Each end of a 25 mm air cylinder, bored through an aluminium block, needs a removable closure that seals the bore and an 11.95 mm stainless rod sliding through it; 800 are needed a year, for 6 bar (7 at most). Measured inward from the block's end face, the piston's polyurethane bumper (20 to 24 mm across) stops against the closure at 14.5 mm with up to 260 N, while an 18.5 mm clip reaches 0.6 mm past that stop and a 2.5 mm air hole in the rod, centred 4.5 mm past it, must stay open. Two 19 mm ball bushings lie flush in the same end face, 25 mm from the cylinder's axis, and must be kept in; there is room for 3 mm outside the face, up to 17.5 mm from the axis, and other parts guide the rod.

The closure has to seal twice, stop a piston and hold two bushings, so I turn it from phosphor bronze bar, which will not score the rod if they touch. It screws in with M27 x 1. That thread is wider than the bore, so the outer ring passes it uncut.

- The 33 mm flange, 2 mm thick, overlaps each bushing by 16.5 + 9.5 - 25 = 1 mm.
- The outer groove, 22.6 mm at its root, squeezes a 1.5 mm cord by 0.3 mm. The inner one, 15.3 mm, squeezes a 2 mm cord by 0.325 mm.
- The 12.1 mm bore leaves 0.15 mm around the rod's diameter, so the gland does not fight the guides.
- The inner end is opened to 20 mm for 5.5 mm. This clears the clip and all but the last 0.25 mm of the air hole, and leaves a ring for the bumper.

Two blind holes take a pin spanner.

The model, in build123d:

```python
"""Gland. y = 0 is the flange's outer face, 2 mm outside the block's end face; +y points into the block."""

from dataclasses import dataclass
from math import radians, tan
from build123d import *

REAR = (0, 1, 0)
SIDES = (-1, 1)
DRILL_POINT = 140
PLAY = 0.05
LEAD_IN = 0.5


@dataclass
class Drilling:
    """A hole from its mouth; depth is that of the full diameter."""

    at: tuple
    along: tuple
    d: float
    depth: float
    thread: float = 0
    thread_depth: float = 0
    pitch: float = 0
    reamed: bool = False
    through: bool = False
    sink: float = 0  # countersink diameter
    seat: tuple = ()  # counterbore diameter and depth


def stepped(*rows, start=0, ends=(LEAD_IN, LEAD_IN), inside=False):
    """(diameter, y) corners of a turned outline. A row is (diameter, y where it ends), and a cone adds its end diameter."""
    corners = []
    for d, end, *cone in rows:
        corners += [(d, start), (cone[0] if cone else d, end)]
        start = end
    way = 2 if inside else -2
    (d0, y0), (d1, y1) = corners[0], corners[-1]
    corners = [(d0 + way * ends[0], y0), (d0, y0 + ends[0]), *corners[1:-1], (d1, y1 - ends[1]), (d1 + way * ends[1], y1)]
    return list(dict.fromkeys(corners))


def bored(*rows, **more):
    return stepped(*rows, inside=True, **more)


def grooved(d, root, at, width):
    """The two rows that lead up to and through a seal's groove."""
    return (d, at - width / 2), (root, at + width / 2)


CYLINDER_D = 25
GLAND_M, GLAND_FLANGE, GLAND_L = 27, 2, 16.5
ROD_D = 12
BUMPER_BORE = 20
THIN_GROOVE, THICK_GROOVE = 2, 2.8  # for O-ring cords of 1.5 and 2
GLAND_RING_AT, ROD_SEAL_AT = 14, 6.5
GLAND_OUT = stepped((33, GLAND_FLANGE), (25.4, 4), (GLAND_M, 8.3), (GLAND_M, 9.3, CYLINDER_D - PLAY), *grooved(CYLINDER_D - PLAY, 22.6, GLAND_RING_AT, THIN_GROOVE), (CYLINDER_D - PLAY, GLAND_L))
GLAND_BORE = ROD_D + 0.1
GLAND_IN = bored(*grooved(GLAND_BORE, 15.3, ROD_SEAL_AT, THICK_GROOVE), (GLAND_BORE, 11), (BUMPER_BORE, GLAND_L))
GLAND_HOLES = [Drilling((s * 10.2, 0, 0), REAR, 2.5, 2.5) for s in SIDES]  # for a pin spanner


def half_section(outside, inside=()):
    """The face that is revolved about Y for a turned piece."""
    y0, y1 = outside[0][1], outside[-1][1]
    inside = list(inside) or [(0, y0), (0, y1)]
    if inside[-1][1] < y1:
        inside += [(0, inside[-1][1]), (0, y1)]
    return Face(Wire.make_polygon([(d / 2, y, 0) for d, y in outside + inside[::-1]]))


def drill(holes):
    """Cuts holes into the part that is being built."""
    cuts = []
    for h in holes:
        corners = [(h.d, 0), (h.d, h.depth)]
        if h.thread:
            corners = [(h.thread, 0), (h.thread, h.thread_depth)] + ([(h.d, h.thread_depth), (h.d, h.depth)] if h.depth > h.thread_depth else [])
        if h.reamed and not h.through:
            corners += [(h.d - 0.2, h.depth), (h.d - 0.2, h.depth + 0.6)]
        mouth = corners[0][0]
        if h.seat:
            corners = [(h.seat[0], 0), h.seat] + ([(mouth, h.seat[1]), *corners[1:]] if h.depth else [])
        if h.sink:
            corners = [(h.sink, 0), (mouth, (h.sink - mouth) / 2), *corners[1:]]
        d, depth = corners[-1]
        tip = depth if h.through else depth + d / 2 / tan(radians(DRILL_POINT / 2))
        section = Face(Wire.make_polygon([(d / 2, 0, z) for d, z in [(0, 0), *corners, (0, tip)]]))
        cuts.append(Plane(h.at, z_dir=h.along) * Solid.revolve(section, 360, Axis.Z))
    if cuts:
        add(cuts, mode=Mode.SUBTRACT)


outside = GLAND_OUT
inside = GLAND_IN
holes = GLAND_HOLES

with BuildPart() as piece:
    revolve(half_section(outside, inside), Axis.Y)
    drill(holes)

result = piece.part
```
